The right-hand rail under a rack UPS adjusts in length; this half fixes to the front post and carries the UPS. Datum: x rearward from the post's rear face, y inward from the opening's edge, z up from the unit's lower line (mm).

- Post: square holes at y −7.55, z 6.35, 22.23, 38.1, 50.8, 66.68, 82.55. M5 screws from the front hold this part and the UPS's bracket.
- UPS: side y 9, underside z 3, back x 435; 245 N. Its 2.5 thick side bracket reaches x 90.
- Sliding half, closed: y 0.2–5.6, z 3.2–78.2, x 34–523, where the root of its rear flange butts on this part; edges hemmed inward, 7.2 high. Guide it for 380 travel, then stop its lug (rear face x 57.5, top z 14). Extended, it presses 211 N down at x 414.
- Match its air slots: 12 × 3, 25.4 × 12.7, from x 63.5, z 20.7, pitches 37 and 20.
- Stay above z 0 under the heaviest UPS, 245 N a rail. 20,000 yearly.

Everything beside the case must fit in 9 mm, and the sliding half already takes 5.6. With 0.2 mm play, a 1.8 mm sheet wrapped round it ends at 7.6, so I use 1.8 mm DC01, stamped, folded and zinc plated.

The ledge is 30 mm wide and 396 long. With 245 N spread along its tip the root sees 245 × 28.2 / 214 mm³ = 32 MPa. Its underside is 1.2 mm above the unit's line, as room for sag.

Both guides wrap half a turn round the hems. The top one starts at x 185, because ahead of x 90 it would foul the bracket. The bottom one follows the ledge. Their noses are slanted to lead the case in. A 6 mm finger on the bottom guide, folded toward the web once the halves are joined, catches the lug at x 437.5.

The outward flange has six M5 collars, drawn 2 mm high to give 3.8 mm of thread. The web repeats the 36 slots.

CAD program (FreeCAD, mm):

```python
"""Right front member.

x is the brief's; y starts at the web's outer face (the brief's y + 1.8), z at the ledge's underside (the brief's z - 1.2).
"""

import math
import FreeCAD as App
import Part
from FreeCAD import Vector

X, Y, Z = Vector(1, 0, 0), Vector(0, 1, 0), Vector(0, 0, 1)

U = 44.45
RACK_HOLES = [unit * U + z for unit in range(2) for z in (6.35, 22.23, 38.1)]
PANEL_H = 2 * U - 0.8
T = 1.8
BEND_R = T / 2
BEND_OUT = BEND_R + T
CORNER_R, EDGE_R = 2, 1
EDGE_BREAK = 0.25  # on the members' cut edges that a hand meets
RELIEF_W, RELIEF_Z = 3, 6.5
CLOSED = 527
RAIL_H, WEB_TOP = 79, 77.5
LIFT = 1.2  # the ledge lies this far above the unit's lower edge, as room for its sag
SLOT_L, SLOT_W = 25.4, 12.7
SLOT_X, SLOT_PITCH, SLOT_COLUMNS = 63.5, 37, 12
ROW_PITCH, SLOT_ROWS = 20, 3
FLANGE_W = 14
FLANGE_BOTTOM = U - PANEL_H / 2 - LIFT
FLANGE_TOP = FLANGE_BOTTOM + PANEL_H
FLANGE_ROOT = BEND_OUT + EDGE_R  # a flange keeps its full height this far along the web
COLLAR_Y = -5.75
FRONT_COLLARS = [z - LIFT for z in RACK_HOLES]  # the second and fifth hold the rail; the others lie behind the slots of the UPS's bracket
THREAD, TAP_DRILL, COLLAR_H = 5, 4.2, 2
COLLAR_D = TAP_DRILL + T
PLAY = 0.2  # a side
RUNNER_R = T / 2
GUIDE_R = RUNNER_R + T + PLAY
HEM_AXIS = GUIDE_R + T  # from the outer face, and from the top and bottom of the rail
HEM_LEG = 4.5  # a hem's straight leg, beyond the half turn
TOP_GUIDE_FRONT = 185
GUIDE_END = CLOSED - FLANGE_ROOT  # the guides butt on the rear flange's root when the rail is closed
TOP_GUIDE_NOSE = (45, 25)
BOTTOM_GUIDE_NOSE = (120, 8)
LEDGE_W, LEDGE_R = 30, 8
LEDGE_FRONT, LEDGE_END = 26, 422
BOTTOM_GUIDE_FRONT = LEDGE_END + RELIEF_W
FINGER_X = BOTTOM_GUIDE_FRONT + BOTTOM_GUIDE_NOSE[1] + HEM_LEG
FINGER_W, FINGER_R, FINGER_TIP = 6, T, 1.2
LUG_H = FINGER_R + T


def make_face(origin, u, v, path):
    """A face on the axes u and v; a pair of points in its path is an arc through the first to the second."""
    def at(point):
        return origin + u * point[0] + v * point[1]

    edges = []
    start = at(path[0])
    for step in path[1:]:
        if isinstance(step[0], tuple):
            end = at(step[1])
            edges.append(Part.Arc(start, at(step[0]), end).toShape())
        else:
            end = at(step)
            edges.append(Part.LineSegment(start, end).toShape())
        start = end
    return Part.Face(Part.Wire(edges))


def far_edges(shape, along, toward):
    """The straight edges that run along one axis and lie farthest toward another."""
    edges = [e for e in shape.Edges
             if isinstance(e.Curve, Part.Line) and abs(e.Curve.Direction.dot(along)) > 0.9999]
    reach = max(e.CenterOfMass.dot(toward) for e in edges)
    return [e for e in edges if e.CenterOfMass.dot(toward) > reach - 0.001]


def slot_centres():
    """(x, z) of the web's slots; both members have them, in line when the rail is closed."""
    return [(SLOT_X + column * SLOT_PITCH, RAIL_H / 2 + (row - (SLOT_ROWS - 1) / 2) * ROW_PITCH)
            for column in range(SLOT_COLUMNS) for row in range(SLOT_ROWS)]


def angle_section(heel, u, v, leg, t, r):
    """A bent angle with its heel at the given point, a leg along u and only the bend along v."""
    out = r + t
    outer_mid = out - out * math.sqrt(0.5)
    inner_mid = out - r * math.sqrt(0.5)
    return make_face(heel, u, v, [
        (0, out),
        ((outer_mid, outer_mid), (out, 0)),
        (leg, 0),
        (leg, t),
        (out, t),
        ((inner_mid, inner_mid), (t, out)),
        (0, out),
    ])


def hem(r, front, end, nose, top=False):
    """A hem of inside radius r on the web's bottom or top edge, with a slanted nose."""
    wrap, ramp = nose

    # Half a turn, cut back along a helix at the nose
    reach = 4 * HEM_AXIS
    spread = math.radians(140)
    wedge = Part.makePolygon([
        Vector(0, 0, 0),
        Vector(reach, 0, 0),
        Vector(reach * math.cos(spread), reach * math.sin(spread), 0),
        Vector(0, 0, 0),
    ])
    helix = Part.makeHelix(ramp * 360 / (180 - wrap), 1.1 * ramp, r + T)  # runs on past the half turn
    waste = Part.Wire(helix).makePipeShell([wedge], True, True)
    waste.rotate(Vector(0, 0, 0), Z, 180 + wrap)
    waste.rotate(Vector(0, 0, 0), Vector(1, 1, 1), 120)  # from along z to along x
    waste.translate(Vector(front, 0, 0))
    fold = make_face(Vector(front, 0, 0), Y, Z, [
        (-r - T, 0),
        ((0, -r - T), (r + T, 0)),
        (r, 0),
        ((0, -r), (-r, 0)),
        (-r - T, 0),
    ]).extrude(X * (end - front)).cut(waste)
    rims = [e for f in fold.Faces if isinstance(f.Surface, Part.Cylinder)
            for e in f.Edges if not isinstance(e.Curve, Part.Line)]
    fold = fold.makeChamfer(EDGE_BREAK, rims)

    # Straight leg
    start = front + ramp
    strip = make_face(Vector(0, r, 0), X, Z, [
        (start, 0),
        (end, 0),
        (end, HEM_LEG),
        (start + HEM_LEG, HEM_LEG),
        (start, 0),
    ]).extrude(Y * T)
    strip = strip.makeFillet(EDGE_R, far_edges(strip, Y, Z))
    rims = [e for e in strip.Edges
            if abs(e.CenterOfMass.y - r - T / 2) > T / 4 and e.CenterOfMass.z > 0.01]
    strip = strip.makeChamfer(EDGE_BREAK, rims)

    guide = fold.fuse(strip)
    if top:
        guide = guide.mirror(Vector(0, 0, 0), Z)
    guide.translate(Vector(0, HEM_AXIS, RAIL_H - HEM_AXIS if top else HEM_AXIS))
    return guide


def stop_finger():
    """The finger on the bottom guide's leg, folded toward the web."""
    s = math.sqrt(0.5)
    finger = make_face(Vector(FINGER_X, 2 * HEM_AXIS, HEM_AXIS + HEM_LEG), Y, Z, [
        (0, -EDGE_BREAK),
        (0, 0),
        ((-LUG_H + LUG_H * s, LUG_H * s), (-LUG_H, LUG_H)),
        (-LUG_H - FINGER_TIP, LUG_H),
        (-LUG_H - FINGER_TIP, FINGER_R),
        (-LUG_H, FINGER_R),
        ((-LUG_H + FINGER_R * s, FINGER_R * s), (-T, 0)),
        (-T, -EDGE_BREAK),
        (0, -EDGE_BREAK),
    ]).extrude(X * FINGER_W)
    return finger.makeFillet(EDGE_R, far_edges(finger, Z, -Y))


# Slotted web, stepping up to the flange
relief_end = RELIEF_Z - RELIEF_W / 2  # where a relief's round end begins
mid = EDGE_R * (1 - math.sqrt(0.5))  # from a rounded corner to the middle of its arc, along x and z
web = make_face(Vector(0, 0, 0), X, Z, [
    (BEND_OUT, FLANGE_BOTTOM),
    (LEDGE_FRONT - RELIEF_W - EDGE_R, FLANGE_BOTTOM),
    ((LEDGE_FRONT - RELIEF_W - mid, FLANGE_BOTTOM + mid), (LEDGE_FRONT - RELIEF_W, FLANGE_BOTTOM + EDGE_R)),
    (LEDGE_FRONT - RELIEF_W, relief_end),
    ((LEDGE_FRONT - RELIEF_W / 2, RELIEF_Z), (LEDGE_FRONT, relief_end)),
    (LEDGE_FRONT, BEND_OUT),
    (LEDGE_END, BEND_OUT),
    (LEDGE_END, relief_end),
    ((LEDGE_END + RELIEF_W / 2, RELIEF_Z), (BOTTOM_GUIDE_FRONT, relief_end)),
    (BOTTOM_GUIDE_FRONT, HEM_AXIS),
    (GUIDE_END, HEM_AXIS),
    (GUIDE_END, RAIL_H - HEM_AXIS),
    (TOP_GUIDE_FRONT, RAIL_H - HEM_AXIS),
    (TOP_GUIDE_FRONT, RAIL_H - relief_end),
    ((TOP_GUIDE_FRONT - RELIEF_W / 2, RAIL_H - RELIEF_Z), (TOP_GUIDE_FRONT - RELIEF_W, RAIL_H - relief_end)),
    (TOP_GUIDE_FRONT - RELIEF_W, WEB_TOP - EDGE_R),
    ((TOP_GUIDE_FRONT - RELIEF_W - mid, WEB_TOP - mid), (TOP_GUIDE_FRONT - RELIEF_W - EDGE_R, WEB_TOP)),
    (FLANGE_ROOT + EDGE_R, WEB_TOP),
    ((FLANGE_ROOT + mid, WEB_TOP + mid), (FLANGE_ROOT, WEB_TOP + EDGE_R)),
    (FLANGE_ROOT, FLANGE_TOP - EDGE_R),
    ((FLANGE_ROOT - mid, FLANGE_TOP - mid), (BEND_OUT, FLANGE_TOP)),
    (BEND_OUT, FLANGE_BOTTOM),
]).extrude(Y * T)
straight = (SLOT_L - SLOT_W) / 2  # half a slot's straight side
slots = [
    make_face(Vector(x, 0, z), X, Z, [
        (-straight, -SLOT_W / 2),
        (straight, -SLOT_W / 2),
        ((SLOT_L / 2, 0), (straight, SLOT_W / 2)),
        (-straight, SLOT_W / 2),
        ((-SLOT_L / 2, 0), (-straight, -SLOT_W / 2)),
    ]).extrude(Y * T)
    for x, z in slot_centres()
]
web = web.cut(slots)
# The slots' rims and the rear end
rims = [e for e in web.Edges
        if abs(e.CenterOfMass.y - T / 2) > T / 4
        and e.CenterOfMass.x > SLOT_X - SLOT_L
        and RELIEF_Z < e.CenterOfMass.z < RAIL_H - RELIEF_Z]
web = web.makeChamfer(EDGE_BREAK, rims)

# Ledge
ledge = angle_section(Vector(LEDGE_FRONT, 0, 0), Y, Z, LEDGE_W, T, BEND_R).extrude(X * (LEDGE_END - LEDGE_FRONT))
ledge = ledge.makeFillet(LEDGE_R, far_edges(ledge, Z, Y))

# Front flange, its collars drawn toward the rear
flange = angle_section(Vector(0, T, FLANGE_BOTTOM), -Y, X, FLANGE_W + T, T, BEND_R).extrude(Z * PANEL_H)
flange = flange.makeFillet(CORNER_R, far_edges(flange, X, -Y))
collars = [Part.makeCylinder(COLLAR_D / 2, COLLAR_H, Vector(T, COLLAR_Y, z), X) for z in FRONT_COLLARS]
member = web.multiFuse([ledge, flange]).removeSplitter()
member = member.makeChamfer(EDGE_BREAK, far_edges(member, Z, -Y))  # runs on round the web and ledge
member = member.multiFuse(collars)
threads = []
for z in FRONT_COLLARS:
    mouth = Vector(0, COLLAR_Y, z)
    threads.append(Part.makeCylinder(THREAD / 2, T + COLLAR_H, mouth, X))
    threads.append(Part.makeCone(THREAD / 2 + EDGE_BREAK, THREAD / 2, EDGE_BREAK, mouth, X))  # the threads' mouths
member = member.cut(threads)

# Top and bottom guides
member = member.multiFuse([
    hem(GUIDE_R, TOP_GUIDE_FRONT, GUIDE_END, TOP_GUIDE_NOSE, top=True),
    hem(GUIDE_R, BOTTOM_GUIDE_FRONT, GUIDE_END, BOTTOM_GUIDE_NOSE),
    stop_finger(),
]).removeSplitter()

result = member
Part.show(result)
```
